Please design the bottom rail of the side frames in a small robot that hangs from an overhead wire. Measure from the nose end. The frame is 500 mm long outside. At each end a 20 mm square post with a 45 degree end rises from the rail. A 4 mm side plate lies against the inner face, held by M5 bolts at 130, 250 and 370 mm, at mid-height. Each bolt runs in a solid aluminium sleeve, 10 mm in diameter and 20 long, which is welded in.

On one side, three 20 mm square posts hang from the rail's underside at 10, 245 and 480 mm. They carry 12 kg whose centre lies 95 mm inboard; allow three times that for handling. Use the same rail on both sides. It works outdoors in fair weather. We need 10 a year.

The offset load decides the section. 12 kg × 9.81 × 95 mm is 11 N m, and three times that is 34 N m of twist if one stretch of rail takes it all. A closed tube suits this far better than a channel. In 20 x 20 x 2 mm tube the shear is 34,000 / (2 × 18² × 2) = 26 MPa, which 6063 still bears beside a weld.

The 20 mm outside matches the posts, so the corners come out flush. Both ends are sawn at 45 degrees: 500 mm along the bottom, 460 along the top. The mitre closes the tube's ends and gives a weld on all four sides.

Three 10.1 mm holes go through both walls at 130, 250 and 370 mm. They let the sleeves slide in with 0.1 mm of play before welding. The sleeves then carry the bolts' clamping force, which would otherwise dent the 2 mm walls. Saw and drill are all it needs, with no tooling for 10 pieces.

CAD program (CadQuery, mm):

```python
"""Sill rail. x runs from the nose end, y is up, and the bolts run along z."""

import cadquery as cq

TUBE, TUBE_WALL = 20, 2
SLEEVE_HOLE_D = 10.1
UPPER_L = 500
HALF_TUBE = TUBE / 2
SILL_BOLTS = [(UPPER_L / 2 + k * 120, 0) for k in (-1, 0, 1)]

# Side view of the rail, mitred at 45 degrees at both ends
mitred = (
    cq.Workplane("XY")
    .polyline([
        (0, -HALF_TUBE),
        (UPPER_L, -HALF_TUBE),
        (UPPER_L - TUBE, HALF_TUBE),
        (TUBE, HALF_TUBE),
    ])
    .close()
    .extrude(TUBE, both=True)
)

# Holes for the sleeves through both walls
result = (
    cq.Workplane("YZ")
    .rect(TUBE, TUBE)
    .rect(TUBE - 2 * TUBE_WALL, TUBE - 2 * TUBE_WALL)
    .extrude(UPPER_L)
    .intersect(mitred)
    .copyWorkplane(cq.Workplane("XY", origin=(0, 0, HALF_TUBE)))
    .pushPoints(SILL_BOLTS)
    .hole(SLEEVE_HOLE_D)
)
```
